In this air gripper a 10.5 mm piston stroke drives two jaws at right angles. Your part joins them and is the piston's only guide. Datum: its seat in the piston, drawn back; z toward the jaws, in mm.

The piston has a 16 socket, 2.5 deep, and an M8 bolt that reaches 12.5 into your part. A wall from z 13.0 to 21.2 has a 15.97 bore and a lip seal. Beyond it a 35.97 cavity runs to a cover at z 42.6.

Each jaw slides on a floor at z 26.5 and ends in a T-hook: 11.96 wide, 3.35 thick, on a 5.8 neck. The hooks' faces slope 38° from the axis and meet it at z 37. Your part follows the jaws in from the front, in one straight push.

Greased; 1,870 N pushing, 1,750 N pulling, which one jaw may take alone. 1,500 a year.

Rod and head both act as bearings, so they are one piece of 16MnCr5, turned from bar, case-hardened and ground in one holding. At 15.94 and 35.94 mm each has 0.03 of play. A narrow groove beside the head lets the grinding wheel run out. The 16 mm rod leaves 4 mm of wall round the M8 thread.

The cavity is 21.4 long; less the stroke, 10.9 remain, and the head takes 10 of them.

Two milled T-slots at 38° receive the hooks, 12.6 wide and 3.5 deep with a 6.35 neck. Their floors push the jaws apart and their ribs pull them together. Drawn back, 6.5 mm of rib is engaged. If one jaw takes the whole pull, 1,750 / sin 38° = 2,842 N on 36 mm² give 78 MPa.

Toward the lower end each neck flares, which turns the entering cam square to the jaws. Two flats, 35 across, let the fitter hold it.

The part in FreeCAD (millimetres):

```python
"""Cam, built up from its seat in the piston at z = 0.

The values named _Z count from the gripper's rear face, 17.5 mm further back; only DISH_Z and SOCKET_Z count from the piston's rear.
"""

import math
import FreeCAD as App
import Part
from FreeCAD import Vector

WEDGE = 38  # slope of the hooks from the axis
SIN, COS = math.sin(math.radians(WEDGE)), math.cos(math.radians(WEDGE))
STROKE = 10.5  # of the piston: the jaws' stroke and the play of their hooks
ROD_BORE, CAVITY_D = 16, 36  # the cam's two bearings: its rod runs in the wall, its head in the cavity
RUNNING = 0.06  # off the ground rod and head; the anodic coat takes half of it
LEAD = 0.5  # lead-in chamfer
TAP_DRILL = {3: 2.5, 5: 4.2, 6: 5.1, 8: 6.8}
DRILL_POINT = 140
RING_Z = 2.5
WALL_Z, CAVITY_Z = 30.5, 38.7  # faces of the dividing wall
GUIDE_W = 12
THREAD_MOUTH = 0.4  # countersinks are this much wider than their threads
RIDGE_Z = 54.5  # the floors of the two sloping slots meet the axis here when closed
HOOK_T = 3.5
SLOT_W, SLOT_NECK = GUIDE_W + 0.6, 6.35
FLARE_X, FLARE_L, FLARE = 20.5, 4, 2  # from so far down the slope the neck widens, and turns the entering cam square to the jaws
HEAD_D, HEAD_H, HEAD_Z = CAVITY_D - RUNNING, 10, CAVITY_Z + 0.4
HEAD_FLATS = 35  # along the slots, to grip and clock the cam by
ROD_D = ROD_BORE - RUNNING
ROD_LEAD, ROD_LEAD_L = 0.5, 1.4  # 20 degrees, for the rod seal
ROD_RELIEF_W, ROD_RELIEF_D = 0.9, 15.4  # run-out for the grinding wheel
BOLT_M = 8
BOLT_THREAD, BOLT_DRILLED = 14.5, 16.5
RING_T = 2.5
CAP_T = 5.5
CAP_Z = RING_Z + RING_T
PISTON_Z = CAP_Z + CAP_T
DISH_Z = WALL_Z - STROKE - PISTON_Z
SOCKET_Z = DISH_Z - 2.5  # the rod's end seats here
CAM_Z = PISTON_Z + SOCKET_Z
ROD_L = HEAD_Z - CAM_Z
CAM_H = ROD_L + HEAD_H
CAM_OUTSIDE = [(ROD_D / 2 - ROD_LEAD, 0), (ROD_D / 2, ROD_LEAD_L), (ROD_D / 2, ROD_L), (HEAD_D / 2 - LEAD, ROD_L), (HEAD_D / 2, ROD_L + LEAD),
               (HEAD_D / 2, CAM_H - LEAD), (HEAD_D / 2 - LEAD, CAM_H)]


def half_section(points):
    return Part.Face(Part.makePolygon([Vector(x, 0, z) for x, z in points + points[:1]]))


def revolve(section):
    return section.revolve(Vector(0, 0, 0), Vector(0, 0, 1), 360)


def groove(d0, d1, z, width):
    return half_section([(d0 / 2, z), (d1 / 2, z), (d1 / 2, z + width), (d0 / 2, z + width)])


def point_length(d):
    return d / 2 / math.tan(math.radians(DRILL_POINT / 2))


def blind_hole(d, depth, drill, drilled, mouth):
    """Tool body of a countersunk hole, tapped or reamed to depth and drilled further; it points down from z = 0."""
    return revolve(half_section([(0, 0), (mouth / 2, 0), (d / 2, (d - mouth) / 2), (d / 2, -depth), (drill / 2, -depth), (drill / 2, -drilled),
                                 (0, -drilled - point_length(drill))]))


def tapped_hole(m, depth, drilled, mouth=None):
    return blind_hole(m, depth, TAP_DRILL[m], drilled, mouth or m + THREAD_MOUTH)


def slope_plane(x, z, side=1):
    """The floor of a sloping slot, from its ridge at x, z: X runs down the slope, Z stands out of it."""
    return App.Placement(Vector(x, 0, z),
                         App.Rotation(Vector(side * SIN, 0, -COS), Vector(0, side, 0), Vector(side * COS, 0, SIN), "ZXY"))


CAM_SLOPES = [slope_plane(0, RIDGE_Z - CAM_Z, side) for side in (1, -1)]

cam = revolve(half_section([(0, 0), *CAM_OUTSIDE, (0, CAM_H)]))
cam = cam.cut(revolve(groove(ROD_RELIEF_D, ROD_BORE, ROD_L - ROD_RELIEF_W, ROD_RELIEF_W)))
bolt_hole = tapped_hole(BOLT_M, BOLT_THREAD, BOLT_DRILLED)
cam = cam.cut(bolt_hole.rotated(Vector(0, 0, 0), Vector(1, 0, 0), 180))
# Flats on the head
cam = cam.common(Part.makeBox(2 * HEAD_D, HEAD_FLATS, 2 * CAM_H, Vector(-HEAD_D, -HEAD_FLATS / 2, -CAM_H)))
# Two sloping T-slots; their lips are the ribs that pull the jaws shut
neck = [(-HEAD_H, SLOT_NECK / 2), (FLARE_X, SLOT_NECK / 2), (FLARE_X + FLARE_L, SLOT_NECK / 2 + FLARE)]
outline = [Vector(x, -y, 0) for x, y in neck] + [Vector(x, y, 0) for x, y in neck[::-1]]
neck_tool = Part.Face(Part.makePolygon(outline + outline[:1])).extrude(Vector(0, 0, HEAD_D))
slot_tool = Part.makeBox(2 * HEAD_D, SLOT_W, HOOK_T, Vector(-HEAD_D, -SLOT_W / 2, 0))
for slope in CAM_SLOPES:
    cam = cam.cut(slot_tool.transformed(slope.toMatrix()))
    cam = cam.cut(neck_tool.transformed(slope.toMatrix()))

result = cam.removeSplitter()
Part.show(result)
```
